This is the top board of a cold frame's low rear wall, and the glazed lid, weighing about 21 N, hangs on it by two butt hinges.

Dimensions are seen from outside with the hinge edge downward, from the middle of the box's 1170 mm length and the middle of the board's height:

- The course is 70 mm high, and the walls are 15 mm thick.
- It covers the left corner of the box; at the right corner the end wall's 15 mm board covers it instead.
- Corner posts behind it have pilot holes at 549 mm to each side, 2.5 mm below the middle on the left and 2.5 above on the right, for 3.5 mm countersunk screws.
- Hinge screws, 3 mm thick, stand 26 mm below the middle, at 405, 420 and 435 mm to each side. They reach 11.5 mm into the wood.
- The wood gets wet and dries all year, and must be free to move across its width.

We need 3,000 a year.

Pine, planed to 70 x 15 mm with 3 mm rounded edges, crosscut to 1155 mm: the full length of the box less the 15 mm of the end board at one corner.

Each end gets one 4 mm clearance hole with a 7 mm countersink, placed to match the post. One screw at each end, close to mid-width, leaves the board free to swell and shrink; two spread across it would hold it and invite a split.

The six hinge holes are 2 mm pilots, 12 mm deep, so the 11.5 mm of screw finds its full depth and 3 mm of wood stays closed on the inside. They stand 9 mm from the edge, three screw diameters, which guards against splitting. A jig drills all the holes in the crosscut board.

The part in CadQuery (millimetres):

```python
"""Hinge plank."""

import cadquery as cq

LENGTH = 1170
PLANK_H, PLANK_T, PLANK_R = 70, 15, 3
FOOT_H = 20
COURSES = [FOOT_H + (n + 0.5) * PLANK_H for n in range(3)]
REAR_TOP = FOOT_H + 2 * PLANK_H
SCREW_IN = 36  # wall screws, from the box's corner
STAGGER = 2.5  # one above and one below the plank's middle, so that they pass each other in the post
HINGE_X = 420
HINGE_RISE = 2
LEAF_HOLE = 11
LEAF_SCREWS = (15, 3)
WALL_HOLE = (4, PLANK_T)
WALL_SINK = 7
HINGE_PILOT = (2, 12)
AXIS_Z = REAR_TOP + HINGE_RISE


def outside(body, points):
    """A hole or fastener in the outer face, y = 0."""
    return body.copyWorkplane(cq.Workplane("XZ")).pushPoints(points)


def row(pitch, count):
    return [(n - (count - 1) / 2) * pitch for n in range(count)]


def wall_holes(span):
    return [(end * (span / 2 - SCREW_IN), end * STAGGER) for end in (-1, 1)]


HINGE_HOLES_X = [x + dx for x in (-HINGE_X, HINGE_X) for dx in row(*LEAF_SCREWS)]
PLANK_HINGE_HOLES = [(x, COURSES[1] - AXIS_Z + LEAF_HOLE) for x in HINGE_HOLES_X]  # the second course lies turned over


def make_plank(span):
    """Covers the corner at its -x end and stops short of the other; its outer face is y = 0."""
    plank = (
        cq.Workplane("XY", origin=(-span / 2, 0, 0))
        .box(span - PLANK_T, PLANK_T, PLANK_H, centered=(False, False, True))
        .edges("|X")
        .fillet(PLANK_R)
    )
    return outside(plank, wall_holes(span)).cskHole(WALL_HOLE[0], WALL_SINK, 90)


blank = make_plank(LENGTH)

result = outside(blank, PLANK_HINGE_HOLES).hole(*HINGE_PILOT)
```
